Inside a prosthetic palm, a small motor lies above a gearhead, and a spur pair joins their ends. Design the housing that locates both and surrounds the gears.

Origin: the gearhead's axis at its end face; x runs into the gearhead, y to the back of the hand, z up.

- Gearhead: 10 mm across, with a 2 mm input shaft; its other end is screwed into the base plate.
- Motor: parallel axis at y = 3.6, z = 9.9, 10.5 mm away; front face at x = 2; M5 × 0.5 nose 2.5 mm long.
- Gears: 17.2 and 5 mm across, both from x = −4.1 to −2.1. A separate lid closes them.
- Base plate: top at z = −5.2, slotted for the large gear; M2 screws from below at x = 0.2, y = ±7.35.
- Room: y up to 10.4, z up to 18.4, x down to −7.6 with lid and screw heads.

The motor gives only 1.5 mN m, but the fine teeth need a true centre distance. 300 a year.

Forces are tiny; position is what counts. Both gear axes are therefore bored in one piece of aluminium 7075 on the mill, so no joint lies between them.

The body is 6.6 mm thick, 20.4 mm wide and 22 mm high. From the lid side, pockets of 18 and 6 mm, 3 mm deep, clear the gears by 0.4 and 0.5 mm. The large one runs out through the bottom, where the gear dips into the base plate.

From the other side, a 10.1 mm socket, 2.1 mm deep, takes the gearhead's end, and a 4 mm hole passes its shaft. The motor's nose screws into an M5 × 0.5 thread 3.6 mm long, so the motor needs no bracket.

M2 threads take the lid's two screws, and two more in the underside hold the case to the base plate.

The part in build123d (millimetres):

```python
"""Transfer case. The axes run as in the brief, but the gearhead's axis meets its end face at x = -5, y = 2.05, z = 9.17."""

import math
from collections import namedtuple
from build123d import *

Bore = namedtuple("Bore", "kind d at way deep blind pitch", defaults=[False, None])  # kind: drill, ream, tap, seat or sink
PX = (1, 0, 0)
PZ = (0, 0, 1)
COARSE = {1.6: 0.35, 2: 0.4, 2.5: 0.45, 3: 0.5, 4: 0.7, 8: 1.25}
FINE = 0.5
LEAD_IN = 0.3


def polar(r, angle, centre=(0, 0)):
    return centre[0] + r * math.cos(math.radians(angle)), centre[1] + r * math.sin(math.radians(angle))


SWING_FOOT = (17.5, -11, 0)
SWING_LEAN = 10
SWING_AXIS = Pos(*SWING_FOOT) * Rot(-SWING_LEAN, 0, 0)
MODULE = 0.8
WHEEL_TEETH = 25
SWING_TEETH = 20
WORM_D = 6.4
HELIX = math.degrees(math.asin(MODULE / WORM_D))
LEAD = math.pi * MODULE / math.cos(math.radians(HELIX))
CENTRES, SWING_CENTRES = (teeth * LEAD / (2 * math.pi) + WORM_D / 2 for teeth in (WHEEL_TEETH, SWING_TEETH))
MOTOR_D = 10
NOSE_D = 5
SWING_WHEEL_H = 11.3
SWING_WORM = tuple((SWING_AXIS * Pos(0, SWING_CENTRES, SWING_WHEEL_H)).position)
SPUR_MODULE = 0.3
PINION_TEETH = 14
GEAR_TEETH = 56
SWING_MOTOR = polar(SPUR_MODULE * (PINION_TEETH + GEAR_TEETH) / 2, 70, SWING_WORM[1:])
GEARHEAD_FACE = 8
GEARHEAD_LENGTH = 13
CASE_FROM = -9.6
CASE_FLOOR = -6.6
CASE_SOCKET = GEARHEAD_FACE - GEARHEAD_LENGTH - 0.1
CASE_TO = -3
LID_SCREWS, CASE_SCREWS = [(-1.8, 20.3), (8.8, 23)], [(-4.8, -5.3), (-4.8, 9.4)]
PLATFORM_T = 4


def outline(points):
    """A face through corners (u, v), or (u, v, radius) where they are rounded."""
    if sum(a[0] * b[1] - b[0] * a[1] for a, b in zip(points, [*points[1:], points[0]])) < 0:
        points = points[::-1]
    face = Face(Wire.make_polygon([(p[0], p[1], 0) for p in points]))
    for p in points:
        if len(p) > 2:
            face = face.fillet_2d(p[2], [min(face.vertices(), key=lambda v: math.dist((v.X, v.Y), p[:2]))])
    return face


def box(x0, x1, y0, y1, z0, z1):
    return Solid.make_box(x1 - x0, y1 - y0, z1 - z0, Plane((x0, y0, z0)))


def rod(d, at, way, length):
    return Solid.make_cylinder(d / 2, length, Plane(at, z_dir=way))


def spun(profile):
    """The solid of a profile (radius, z) about z."""
    return Solid.revolve(Plane.XZ * outline(profile), 360, Axis.Z)


def pitch_of(bore):
    return bore.pitch or COARSE[bore.d]


def pilot_of(bore):
    """Diameter and depth of the drill that goes before a tap or a reamer."""
    if bore.kind == "tap":
        return bore.d - pitch_of(bore), bore.deep + 1.6 * pitch_of(bore)
    return bore.d - 0.2, bore.deep + 0.6


def bored(table):
    """What a table of bores takes away. Threads are plain, at their major diameter."""
    cuts = []
    for bore in table:
        if bore.kind == "sink":
            cuts.append(Solid.make_cone(bore.d / 2, 0.2, bore.d / 2 - 0.2, Plane(bore.at, z_dir=bore.way)))
            continue
        cuts.append(rod(bore.d, bore.at, bore.way, bore.deep))
        if bore.kind == "ream":
            cuts.append(Solid.make_cone(bore.d / 2 + LEAD_IN, bore.d / 2 - 0.1, LEAD_IN + 0.1, Plane(bore.at, z_dir=bore.way)))
        if bore.blind and bore.kind in ("tap", "ream"):
            r, deep = pilot_of(bore)[0] / 2, pilot_of(bore)[1]
            cuts.append(Plane(bore.at, z_dir=bore.way) * spun([(0, 0), (r, 0), (r, deep), (0, deep + r * math.tan(math.radians(20)))]))
    return cuts


CASE_OUTLINE = [(-8.2, PLATFORM_T), (12.2, PLATFORM_T), (12.2, 26, 3.5), (-1.5, 26, 4), (-8.2, 15, 6)]
CASE_BORES = [Bore("tap", NOSE_D, (CASE_FLOOR, *SWING_MOTOR), PX, CASE_TO - CASE_FLOOR, False, FINE), Bore("drill", 4, (CASE_FLOOR, *SWING_WORM[1:]), PX, CASE_SOCKET - CASE_FLOOR),
              *[Bore("tap", 2, (CASE_FROM, *at), PX, 4, True) for at in LID_SCREWS], *[Bore("tap", 2, (*at, PLATFORM_T), PZ, 4.7, True) for at in CASE_SCREWS]]

with BuildPart() as part:
    with BuildSketch(Plane.YZ.offset(CASE_FROM)):
        add(outline(CASE_OUTLINE))
    extrude(amount=CASE_TO - CASE_FROM)
    add([rod(18, (CASE_FROM, *SWING_WORM[1:]), PX, CASE_FLOOR - CASE_FROM), rod(6, (CASE_FROM, *SWING_MOTOR), PX, CASE_FLOOR - CASE_FROM)], mode=Mode.SUBTRACT)
    add(rod(MOTOR_D + 0.1, (CASE_SOCKET, *SWING_WORM[1:]), PX, 3), mode=Mode.SUBTRACT)
    add(box(CASE_SOCKET, CASE_TO + 1, SWING_WORM[1] - 2.5, SWING_WORM[1] + 2.5, 0, SWING_WORM[2]), mode=Mode.SUBTRACT)
    add(bored(CASE_BORES), mode=Mode.SUBTRACT)

result = part.part
```
